- Runs through the hollow motor shaft of a robot's wrist joint. It keeps the wires off the spinning shaft and brings the output's angle back to an encoder at the rear.
- Datum: the output flange's outer end face. The flange has a bore of 16, 4.5 long, and drives the part.
- Motor shaft: bore 17, from 5 to 84 behind the datum, up to 3,300 rpm.
- Encoder ring: bore 15.01, from 84.5 to 89.8. Bearing 15 × 21 × 4, from 90.3 to 94.3. Both must slide off rearward for service.
- Up to three wires of 2.4 mm pass through, twist up to a full turn each way and need room for slack.
- In two of the robot's three wrist joints a silicone grip ends the wires' twist at the tube's front end: its plug, 12.6 across, is pressed 5 deep into the bore of 12. In the last joint there is no grip, and the wires run on freely.
- Hardly any load besides the wires' twist.
- 3,000 a year.

Two things pull against each other: a wide bore for the wires and a gap to the spinning shaft. With a 12 mm bore and a body of 15.6, the wall is 1.8 and the gap 0.7 all round. The wires' bundle is about 5.4 across, so it can lie in a slack wave.

It is turned from 6061 tube between collet and centre, since at 96 mm long it would bend away from the tool if held at one end.

The front seat is 16.03 and knurled, then pressed into the flange up to an 18 mm head; that fixes depth and angle without a screw. The mouth is rounded to 1.5, because in the joint without a grip the wires bend and twist over it.

The rear 10 mm are turned to 14.99. Ring and bearing slide over this length only, and nothing behind it is larger, so both come off without pulling the tube.

The model, in CadQuery:

```python
"""Small cable tube. z runs rearward along its axis from the joint's origin; the brief's datum, the flange's outer end face, lies at z = -64."""

import cadquery as cq

# housing
front = 54.5  # origin to the reducer's output face
# socket in each port, spigot on each output: radial screws and a pin under the band
depth = 8
# strain wave reducer, hat type with its own crossed roller bearing
gear_len = 26.5
# frameless motor
stack = 10
winding = 4.5  # end windings beyond the stack
# rotor shaft, bearings and seals (bore, outside, width)
rear_bearing = (20, 27, 4)
tube_bearing = (15, 21, 4)
nose_seal = (20, 26, 4)
tube_bore = 12
# front plate and motor carrier
plate = 3
# spring-applied brake
brake_len = 12

SEAM = 1.5  # between the reducer's output face and the next link
PRESS = 0.03
BEARING_FIT = 0.01  # k5 over the size, or g6 under it where a ring slides
WAVE = 1.2  # working height of the wave washers
LIP = 1.3  # behind a bearing
ENCODER_ROOM = 9.5
RING_HUB = (1, 5)
ENCODER_PLATE = 5
BOARD = 1.6
TUBE_HEAD, TUBE_MOUTH = 1.5, 1.5  # the cable tube's head, and the radius of its mouth

tube = tube_bearing[0]
z_out = -front
z_spigot = z_out - SEAM - depth
z_gear = z_out + gear_len
z_plate = z_gear + plate
z_stack = z_plate + 1 + winding
z_wall = z_stack + stack + winding + 1.5
z_rear = z_wall + rear_bearing[2] + WAVE + LIP
z_brake = z_rear + brake_len
z_reader = z_brake + ENCODER_ROOM
z_holder = z_reader + BOARD


def half_section(*corners):
    """Half the section of a round piece from (diameter, z) corners; a third size is that corner's chamfer, or if negative its radius."""
    points = [(c[0] / 2, c[1]) for c in corners]
    section = cq.Sketch().polygon(points + points[:1])
    for d, z, size in (c for c in corners if len(c) == 3):
        section.reset().vertices(cq.selectors.NearestToPointSelector((d / 2, z, 0)))
        if size > 0:
            section.chamfer(size)
        else:
            section.fillet(-size)
    return section.reset()


def cable_tube_section():
    """Shields the wires from the fast shaft, and carries the output's angle back to the encoder. Its seat in the flange is knurled; ring and bearing slide off its rear end."""
    head, seat, ring, end = z_spigot - TUBE_HEAD, z_out - nose_seal[2] - 1, z_brake + RING_HUB[1] + 0.5, z_holder + ENCODER_PLATE - 0.5
    pressed, body, journal = tube + 1 + PRESS, tube + 0.6, tube - BEARING_FIT
    return half_section(
        (tube_bore, head, -TUBE_MOUTH), (tube + 3, head, 0.3), (tube + 3, z_spigot), (pressed, z_spigot), (pressed, seat - 0.8), (body, seat),
        (body, ring), (journal, ring), (journal, end, 0.3), (tube_bore, end, 0.6))


section = cable_tube_section()

result = cq.Workplane("XZ").placeSketch(section).revolve(360, (0, 0, 0), (0, 1, 0))
```
